- Carries a robot joint's torque from its gear to the next link: 150 N m at the drive's peak, and up to 362 N m for a moment when the joint is forced back and its brake slips.
- Datum: the face that meets the next link, z = 0, with z toward the gear.
- Gear ring: face at z = 9, bore 64 mm, sixteen M4 threads on a 77 mm circle, the first at 11.25°.
- Shaft bearing 6805 (37 mm outside) from z = 2 to 9, with a 1.5 mm spring washer under it.
- A cable tube, 17.04 mm across, is pressed in along the axis from z = -7 to 0.
- Next link: 82 mm pilot, 3.8 mm deep, with a 3 mm key standing 2.3 mm from its floor at 0°, 39 mm out.
- A V clamp, 12 mm wide, joins the two over 91 mm rims with 15° flanks.
- Sealed from splashes. 12,000 a year.

Gear pilot, bearing seat, tube bore and link spigot must all run true to one axis. That makes it a turned part, in 6061-T6 for low mass.

A 1.2 mm step centres the flange in the gear ring. Sixteen M4 screws share the torque: 150 / 0.0385 / 16 = 244 N each at the drive's peak, and 362 / 0.0385 / 16 = 588 N when the brake slips. Friction carries both if the screws are of class 12.9 and tightened to 4 N m: each then clamps with about 4 / 0.2 / 0.004 = 5000 N, which holds 750 N at a friction of 0.15. Their heads must vanish below the link face, so each sits in a 7.5 mm counterbore with 4.5 mm of metal under it.

On that circle the counterbores cut through the edge of the 81.95 mm spigot. About 14° of every 22.5° is left to centre the link. Behind each head the neck of the clamp rim thins to 0.75 mm, with full metal between the heads.

The key's notch lies at 0°, midway between two screws. A hub reaching to z = -7 gives the cable tube its full press length.

The part in build123d (millimetres):

```python
"""Large output flange, drawn at its height in the joint: the face that meets the next link lies at z = -71."""

import math
from collections import namedtuple
from build123d import *

class Sizes:
    """A named set of sizes; it may start from another set."""

    def __init__(self, like=None, **sizes):
        vars(self).update(vars(like) if like else {}, **sizes)


LOWER_OFFSET = 7
WRIST_OFFSET = 133.3
WRIST_DROP = 99.7
LEAD_IN, EDGE = 0.5, 0.3
SLIP = 0.025
BEARING_FIT = 0.005
PITCH = {2: 0.4, 3: 0.5, 4: 0.7, 5: 0.8, 6: 1, 8: 1.25}
CLEARANCE = {2: 2.4, 3: 3.4, 4: 4.5, 5: 5.5, 6: 6.6, 8: 8.5}
CAP_HEAD = {2: (3.8, 1.5), 3: (5.5, 2.5), 4: (7, 3), 5: (8.5, 4), 6: (10, 5), 8: (13, 6)}  # ISO 4762: head, key
CLAMP_WIDTH = 12
VEE_DEPTH, VEE_TIP, VEE_ANGLE = 2.5, 2.8, 15
SPIGOT_LENGTH = 3.5
KEY_PIN_PROUD = 2.3
NOTCH_WIDTH = 3.1
LARGE_CLAMP = Sizes(name="Large", skin=57, band=57.8, outside=56, flange=45.5, pilot=41, bore=39, screw=5, screw_length=12, screw_at=51.3, seat=4)
RIM = Sizes(width=8, band=38.3, length=7.6, outside=37, pilot=34, bore=29.5, spigot=8.4, depth=8.8, screws=8, odd=15, screw_at=4, sunk=0.05, countersink=6.4)
LARGE = Sizes(
    name="Large", clamp=LARGE_CLAMP, rated=125, peak=150, motor=(1.7, 3),
    radius=59, neck=58, out=65, port=61, face=71, blend=16, wall=3.5, mouth=56.2, ribs=range(45, 316, 30),  # housing
    seam=36, seam_slope=22, top=58.5, top_slope=9, far_round=11, near_round=4.5, lean=2.5, lid_pad=None, lid_screw=12, pillars=(45, 135, 225, 315),  # lid
    seat=-37, gear=55, flex_flange=3, outer_face=-55, ring=42.5, ring_face=-62, teeth=32, roller=5, rollers=36, seal=4,  # gear, size 25
    cam=(-60, -52), cam_hub=-48, cam_bore=14, shaft_seal=(16, 21), hard_skin=1,
    screw=4, gear_circle=51, gear_screws=12, gear_first=0, gear_screw=25, out_circle=38.5, out_screws=16, out_first=11.25, out_screw=12, out_grip=4.5,  # as SHG-25
    stator=42.5, shrink=0.055, stator_bore=26, core=(-30, -8), end_turn=4, slots=18, poles=16, rotor_bore=15,  # motor
    back=-3, bearing="6805", journal=12.5, bearing_outside=18.5, bearing_width=7, race=14.4, shaft_bore=10, hub_bore=12, tube=9, hub_end=-78,
    snap_ring=1.5, snap_groove=0.6, tube_bore=7.5, tube_bearing="F6703", tube_rings=(8.5, 11.5),
    star_at=10, star=27, star_root=21, friction=20, clutch_strip=0.6, clutch_free=1.55, clutch_room=1, clutch_force=225, magnet=(14, 19), pillar=47, lid_post=12,  # brake and encoders
    board=52, board_flat=45, lane=50, window=(26, -10, 26), leads=47, lead_angle=240, lead_notch=8, lead_slot=(34, 13, -7.5), lead_guard=0, wire=2.6, phase=2.2, plug_height=15,
    plugs={"port power": (0, 32.5, 0), "port bus": (0, 32.5, -12), "brake": (0, 28, 17), "shaft power": (180, 30, 0), "shaft bus": (180, 30, 13), "motor": (270, 47, -2)},
    power_pitch=5, motor_pitch=3.5, pin_hole=1.8, plug_peg=None, heat_ribs=((-7, -36), (3, -36), (13, -36)))
SMALL = Sizes(
    name="Small", clamp=None, rated=14, peak=28, motor=(0.3, 0.9),
    radius=38.5, neck=38, out=44, face=44.4, blend=13, wall=2.5, mouth=35.9, ribs=(67.5, 112.5, 180, 247.5, 292.5),  # housing
    seam=26.5, seam_slope=20, top=57, top_slope=4, far_round=12, near_round=10, lean=2, lid_pad=(14, 13), lid_screw=6, pillars=(60, 180, 300),  # lid
    seat=-21, gear=35, flex_flange=2.5, outer_face=-35, ring=25, ring_face=-41, teeth=18, roller=3, rollers=32, seal=3,  # gear, size 14
    cam=(-39, -33), cam_hub=-29, cam_bore=9, shaft_seal=(11, 14), hard_skin=0.5,
    screw=3, gear_circle=32, gear_screws=8, gear_first=22.5, gear_screw=20, out_circle=22, out_screws=8, out_first=0, out_screw=10, out_grip=5,  # as SHG-14
    stator=25, shrink=0.035, stator_bore=15, core=(-15, -1), end_turn=3, slots=12, poles=10, rotor_bore=10,  # motor
    back=3, bearing="6803", journal=8.5, bearing_outside=13, bearing_width=5, race=9.95, shaft_bore=6.5, hub_bore=8, tube=6, hub_end=-52.8,
    snap_ring=1, snap_groove=0.4, tube_bore=4.25, tube_bearing="F6700", tube_rings=(5, 7.5),
    star_at=14, star=20, star_root=15, friction=13.5, clutch_strip=0.3, clutch_free=0.9, clutch_room=0.6, clutch_force=50, magnet=(10, 14.5), pillar=28.5, lid_post=7,  # brake and encoders
    board=33, board_flat=28, lane=32, window=(16, -8, 22), leads=26, lead_angle=203, lead_notch=5, lead_slot=(23, 11, -5), lead_guard=1.5, wire=1.6, phase=1.2, plug_height=12,
    plugs={"port power": (0, 21.5, 0), "port bus": (0, 21.5, -10), "brake": (0, 19, 12), "shaft power": (240, 19, 0), "shaft bus": (240, 19, 10), "motor": (250, 28, 0)},
    power_pitch=2.5, motor_pitch=2.5, pin_hole=1.2, plug_peg=Sizes(hole=1.3, out=1.34), heat_ribs=())  # upright Nano-Fit, Molex 105309
SMALL.port = round(WRIST_DROP - SMALL.face - RIM.length, 1)
LONG_NECK = Sizes(SMALL, port=WRIST_OFFSET - LOWER_OFFSET - SMALL.out - RIM.width)  # wrist 2
WEAR_RING = Sizes(thickness=2, flange=0.8, land=1.5, relief=0.5, press=0.05)
PRELOAD_SPRING, PILOT_HEIGHT = 1.5, 1.2
FRICTION_WASHER = 1
STAR = 2
HUB = 6
MAGNET = 2
READER = (7, 10, 2.5)
AIR_GAP = 0.5
BOARD = 1.6
BOARD_POST = 12
TUBE_STEP, TUBE_BEARING, BEARING_FLANGE = 0.5, 4, 0.8
SNAP_PLAY = 0.1
SNAP_LAND = 1.8
CATCH = Sizes(body=4.5, length=8.5, hollow=2.75, hollow_depth=6, stem=2, stem_length=4, lift=2.5, gap=0.5, boss=8, bore_depth=9.2, vent=2)
UP = Vector(0, 0, 1)


def sin(angle):
    return math.sin(math.radians(angle))


def cos(angle):
    return math.cos(math.radians(angle))


def tan(angle):
    return math.tan(math.radians(angle))


def polar(radius, angle, z=0):
    return Vector(radius * cos(angle), radius * sin(angle), z)


def spaced(count, first=0):
    return [first + 360 * k / count for k in range(count)]


for size in (LARGE, SMALL, LONG_NECK):  # the heights in a joint follow from its stack
    size.end = WEAR_RING.flange - size.out
    size.hub_at = size.star_at + STAR + FRICTION_WASHER + size.clutch_room
    size.magnet_at = size.star_at + STAR + FRICTION_WASHER + HUB
    size.board_at = size.magnet_at + MAGNET + AIR_GAP + READER[2]
    size.board_top = size.board_at + BOARD
    size.track_at = size.board_top + READER[2] + AIR_GAP
    size.plate_at = size.board_top + BOARD_POST
    size.guide_top = size.star_at - CATCH.gap
    size.catch = size.star + CATCH.gap + CATCH.stem
    size.front = size.ring_face - size.bearing_width
    size.tube_at = size.front - PRELOAD_SPRING - LEAD_IN
    size.tube_top = size.plate_at - BEARING_FLANGE + TUBE_BEARING + EDGE
    size.boss_end = size.back - size.snap_ring - SNAP_PLAY - SNAP_LAND
    size.clutch_bore = size.journal + 0.1
    size.reader = sum(size.magnet) / 2
    size.port_end = size.port + (CLAMP_WIDTH / 2 if size.clamp else RIM.length)


def chamfered(corners):
    """The points of an outline; a corner's third number is its chamfer."""
    points = []
    for before, here, after in zip(corners[-1:] + corners, corners, corners[1:] + corners[:1]):
        if len(here) == 2:
            points.append(here)
            continue
        for other in (before, after):
            share = here[2] / math.dist(here[:2], other[:2])
            points.append(tuple(a + (b - a) * share for a, b in zip(here[:2], other)))
    return points


def section(corners, plane=Plane.XZ):
    """A sketch through corners. Half sections, as (radius, height), lie on Plane.XZ to turn about z, on Plane.ZX about x."""
    with BuildSketch(plane) as drawn:
        Polygon(*chamfered(corners), align=None)
    return drawn.sketch


def turned(corners):
    with BuildPart() as piece:
        revolve(section(corners), Axis.Z)
    return piece.part


def level(z):
    return Plane.XY.offset(z)


Bore = namedtuple("Bore", "kind d depth at way through head countersink pitch", defaults=(False, None, 0, None))


def pitch_of(hole):
    return hole.pitch or PITCH[hole.d]


def drill_for(hole):
    """The drill under a hole, and how deep its full diameter goes."""
    if hole.kind == "tapped":
        return round(hole.d - pitch_of(hole) + 0.01, 1), hole.depth + (0 if hole.through else 3 * pitch_of(hole))
    if hole.kind == "reamed":
        return round(hole.d - (0.5 if hole.d > 13 else 0.2 if hole.d > 5 else 0.1), 1), hole.depth + (0 if hole.through else 0.8)
    return hole.d, hole.depth


def hole_section(hole):
    drill, deep = drill_for(hole)
    r, top = hole.d / 2, 1
    mouth = [(r, top)]
    if hole.head:
        mouth = [(hole.head[0] / 2, top), (hole.head[0] / 2, -hole.head[1]), (r, -hole.head[1])]
    if hole.countersink:
        mouth = [(hole.countersink / 2 + top, top), (r, r - hole.countersink / 2)]
    core = [(drill / 2, -hole.depth), (drill / 2, -deep)] if deep > hole.depth else []
    return [(0, top), *mouth, (r, -hole.depth), *core, (0, -deep - (0 if hole.through else 0.3 * drill))]


def drilled(holes):
    """The solids that a list of holes takes away."""
    return [Location(Plane(origin=h.at, z_dir=-Vector(h.way))) * turned(hole_section(h)) for h in holes]


def axial(kind, d, depth, radius, angles, z, way, **more):
    return [Bore(kind, d, depth, polar(radius, a, z), way, **more) for a in angles]


def vee_flange(c, z, way):
    """Corners of a clamp flange from its shoulder to its face at z; way is the side that the face looks to."""
    neck = c.flange - VEE_DEPTH
    return [(neck, z - way * CLAMP_WIDTH / 2), (neck, z - way * (VEE_TIP + VEE_DEPTH * tan(VEE_ANGLE))), (c.flange, z - way * VEE_TIP), (c.flange, z, EDGE)]


def vee_spigot(c, z, way):
    return [*vee_flange(c, z, way), (c.pilot - SLIP, z), (c.pilot - SLIP, z + way * SPIGOT_LENGTH, LEAD_IN)]


RIM_ANGLES = [RIM.odd, *spaced(RIM.screws, 180 / RIM.screws)[1:-1], -RIM.odd]  # two screws stand closer, so that a rim fits one way only


def spigot_threads(z, through):
    return [Bore("tapped", 3, 6, polar(RIM.pilot - SLIP, a, z), polar(-1, a), through) for a in RIM_ANGLES]


def output_flange_section(j):
    pilot, seat = j.ring_face + PILOT_HEIGHT, j.front - PRELOAD_SPRING
    if j.clamp:
        rim = [(j.clamp.flange - VEE_DEPTH, j.ring_face, EDGE), *vee_spigot(j.clamp, -j.face, -1)[1:], (j.tube + 3, -j.face - SPIGOT_LENGTH), (j.tube + 3, j.hub_end, LEAD_IN)]
    else:
        rim = [(j.gear - 0.2, j.ring_face, EDGE), (j.gear - 0.2, -j.face), (RIM.pilot - SLIP, -j.face), (RIM.pilot - SLIP, j.hub_end, LEAD_IN)]
    return [(j.tube - TUBE_STEP, j.tube_at, EDGE), (j.race + 0.6, j.tube_at), (j.race + 0.6, seat), (j.bearing_outside + BEARING_FIT, seat), (j.bearing_outside + BEARING_FIT, pilot, LEAD_IN),
            (j.teeth - SLIP, pilot, EDGE), (j.teeth - SLIP, j.ring_face), *rim, (j.tube - TUBE_STEP, j.hub_end, EDGE)]


def output_angles(j):
    return spaced(j.out_screws, j.out_first)


def output_flange_holes(j):
    back = -j.face - SPIGOT_LENGTH if j.clamp else j.hub_end
    head = (CAP_HEAD[j.screw][0] + 0.5, j.ring_face - j.out_grip - back)
    screws = axial("drilled", CLEARANCE[j.screw], j.ring_face - back, j.out_circle, output_angles(j), back, UP, through=True, head=head)
    return screws + ([] if j.clamp else spigot_threads(-j.face - RIM.screw_at, False))


def output_notch(j):
    with BuildSketch(level(-j.face - SPIGOT_LENGTH)) as notch:
        with Locations((j.clamp.bore + 2.5, 0)):
            SlotCenterToCenter(6, NOTCH_WIDTH)
    return notch.sketch


j = LARGE

with BuildPart() as flange:
    revolve(section(output_flange_section(j)), Axis.Z)
    add(drilled(output_flange_holes(j)), mode=Mode.SUBTRACT)
    if j.clamp:
        extrude(output_notch(j), amount=KEY_PIN_PROUD, mode=Mode.SUBTRACT)

result = flange.part
```
